The slowest intermediate gear of a small servo needs an upper bearing in the ceiling of its aluminium gear room. Measured upwards from the gear's top face, its steel journal is 2.98 mm across and 1.9 mm long, the ceiling lies at 0.3 mm, and the gear must meet a thrust face at 0.1 mm; the blind seat in the ceiling is reamed 4.50 mm for 1.3 mm of depth, then 4.30 mm to its floor at 1.8 mm. The journal turns at 250 rpm in grease and presses sideways with about 505 N for moments at stall; 1,200 are needed a year.

The load is high and the speed low: 505 N on about 1.6 mm of a 2.98 mm journal is 106 MPa. A greased phosphor bronze bush suits that, turned and reamed in one chucking so that the bore is true to the outside.

The bush is 2.0 mm long. It fills the 1.8 mm seat and stands 0.2 mm proud, which puts its end at the thrust height. The outside is 4.52 mm, a 0.02 mm press. The bore is 3.00 mm, leaving 0.02 mm of running play before the press closes it slightly.

The full diameter cannot reach the floor of the stepped seat. The first 0.5 mm is therefore a 4.26 mm nose, which clears the 4.30 mm end by 0.04 mm, and a short cone leads into the press. The bore's mouth is bevelled 0.1 mm at the thrust face.

The model, in CadQuery:

```python
"""Middle insert, upside down: the origin is the middle of the nose's end, on the seat's floor, and Z points down to the gear."""

import cadquery as cq

THIRD_JOURNAL_D = 3
SMALL_LEAD_IN = 0.1
MIDDLE_INSERT_D = 4.5
INSERT_L = 2
INSERT_PRESS = 0.02
SEAT_STEP, NOSE_L, NOSE_PLAY = 0.2, 0.5, 0.04  # the reamer stops short of a blind seat's floor, where the insert's nose has play


def turned(*points):
    """The half section of a round piece, from (diameter, z) pairs."""
    return cq.Workplane("XZ").polyline([(d / 2, z) for d, z in points]).close()


seat_d = MIDDLE_INSERT_D
bore = THIRD_JOURNAL_D
length = INSERT_L
nose_l = NOSE_L

d, nose, c = seat_d + INSERT_PRESS, seat_d - SEAT_STEP - NOSE_PLAY, SMALL_LEAD_IN

result = turned(
    (bore, 0), (nose, 0), (nose, nose_l), (d, nose_l + 1.5 * c), (d, length), (bore + 2 * c, length), (bore, length - c)
).revolve(360, (0, 0, 0), (0, 1, 0))
```
